This panel closes the low rear of a serving robot and carries its charging bars, main switch and charging socket. 60 a year.

Heights are from the floor, the rest from the robot's upright axis. The panel lies on a conical trim, 300 mm in radius at height 33 and 0.061 mm less for each mm upward. The trim has four M4 threads, 57 mm to either side, at heights 48 and 134. Two 48 mm holes, 32 mm to either side at height 112, run through trim and skirt to 285 mm from the axis. Two 30 mm windows lie 28 mm to either side at height 51.5.

Two live bars, 87 x 8 mm, have flat backs 303.5 mm from the axis, at heights 44 and 59. Each is held by two 7 mm sleeves, 56 mm apart, with 5.5 mm of shank under an 11 mm flange. An 11 mm O-ring there must be squeezed to 1.5 mm.

The switch clips into a 23 mm hole in a 2 mm wall; the socket has an M12 thread. Docking pushes with up to 151 N. Floors are mopped.

The panel must insulate live bars, follow a cone and offer flat seats at several depths. One nylon powder print does all of that without a tool, and 60 a year suits it.

The skin is 3 mm thick, 140 x 112 mm, and lies on the trim, so the dock's push passes straight into it. Behind the bars a raised pad ends flat at 303.5 mm.

The sleeves set the thickness there: 5.5 mm of shank less 1.5 mm of squeezed ring leaves 4 mm. I sink 13 mm seats from behind to that depth, and both seats of a side lie inside one 30 mm window. The sleeve holes are 7.5 mm.

Switch and socket sit in flat-bottomed 36 mm wells with a 2 mm floor. Behind them, 47.6 mm collars enter the 48 mm holes and reach through trim and skirt. Four 5.5 mm holes for M4 screws let the panel settle on the trim's less exact threads.

The model, in FreeCAD:

```python
"""Charge panel."""

import math
import FreeCAD as App
import Part
from FreeCAD import Vector

SEAM = 0.2  # between two shells
TRIM_Z, TRIM_R, TRIM_CREST_R = 33, 300, 291
WAVE_HIGH = 181
SIDES = (-1, 1)


def polar(r, degrees):
    return r * math.cos(math.radians(degrees)), r * math.sin(math.radians(degrees))


def four(dx, dy, x=0, y=0):
    """The corners of a rectangle dx by dy about (x, y)."""
    return [(x + i * dx / 2, y + j * dy / 2) for j in SIDES for i in SIDES]


PANEL_HOLE = 48
PANEL_SIZE, PANEL_Z, PANEL_T, PANEL_FLOOR = (140, 112), 91, 3, 294
PANEL_PORTS, PANEL_SCREWS = [(-32, 112), (32, 112)], four(114, 86, 0, PANEL_Z)  # main switch, charging socket
CONTACT_X = 303.5
CONTACT_Z = (44, 59)
CONTACT_PITCH = 56
CONTACT_SCREWS = [(s * CONTACT_PITCH / 2, z) for z in CONTACT_Z for s in SIDES]
CONTACT_SLEEVE_HOLE = 7.5
CONTACT_SEAT = (13, 4)
Z = Vector(0, 0, 1)
CLEARANCE = {3: 3.4, 4: 4.5, 5: 5.5, 6: 6.6, 8: 8.5, 10: 10.5}


def rod(a, b, d):
    """A cylinder from point a to point b."""
    axis = Vector(b) - Vector(a)
    return Part.makeCylinder(d / 2, axis.Length, Vector(a), axis)


def block(xs, ys, zs):
    """A box between two values on each axis."""
    return Part.makeBox(*(abs(v[1] - v[0]) for v in (xs, ys, zs)), Vector(min(xs), min(ys), min(zs)))


TRIM_SLOPE = (TRIM_R - TRIM_CREST_R) / (WAVE_HIGH - TRIM_Z)


def trim_radius(z):
    return TRIM_R - TRIM_SLOPE * (z - TRIM_Z)


def trim_cone(inset=0.0, low=TRIM_Z - 5, high=WAVE_HIGH + 15):
    cone = Part.makeCone(trim_radius(low) - inset, trim_radius(high) - inset, high - low, Vector(0, 0, low))
    return cone.rotated(Vector(0, 0, 0), Z, 112.5)  # keeps the seam clear of the panel


def on_trim(y, z):
    """The place on the trim's back at that y and height, and the direction pointing out."""
    degrees = math.degrees(math.asin(y / trim_radius(z)))
    return Vector(*polar(trim_radius(z), degrees), z), Vector(*polar(1, degrees), TRIM_SLOPE).normalize()


PANEL_PLACES = [on_trim(*p) for p in PANEL_SCREWS]

width, height = PANEL_SIZE
panel = block((TRIM_R - 30, TRIM_R + 20), (-width / 2, width / 2), (PANEL_Z - height / 2, PANEL_Z + height / 2))
panel = panel.makeFillet(14, [e for e in panel.Edges if e.BoundBox.XLength > 49])
panel = panel.common(trim_cone(-PANEL_T))
panel = panel.fuse(block((TRIM_R - 10, CONTACT_X), (-44, 44), (CONTACT_Z[0] - 8, CONTACT_Z[1] + 8))).removeSplitter()
panel = panel.cut(trim_cone(-0.05))

for (y, z), d in zip(PANEL_PORTS, (23, 12.1)):
    port = rod((PANEL_FLOOR - 16, y, z), (PANEL_FLOOR + 4, y, z), PANEL_HOLE - 2 * SEAM)
    panel = panel.fuse(port.common(trim_cone(-1))).removeSplitter()
    panel = panel.cut(rod((PANEL_FLOOR, y, z), (TRIM_R + 9, y, z), 36))
    panel = panel.cut(rod((PANEL_FLOOR - 2, y, z), (PANEL_FLOOR - 20, y, z), PANEL_HOLE - 4))
    panel = panel.cut(rod((PANEL_FLOOR - 3, y, z), (PANEL_FLOOR + 1, y, z), d))

for y, z in CONTACT_SCREWS:
    panel = panel.cut(rod((TRIM_R - 15, y, z), (CONTACT_X, y, z), CONTACT_SLEEVE_HOLE))
    panel = panel.cut(rod((TRIM_R - 15, y, z), (CONTACT_X - CONTACT_SEAT[1], y, z), CONTACT_SEAT[0]))

for p, out in PANEL_PLACES:
    panel = panel.cut(rod(p - out, p + out * (PANEL_T + 1), CLEARANCE[5]))

result = panel.removeSplitter()
Part.show(result)
```
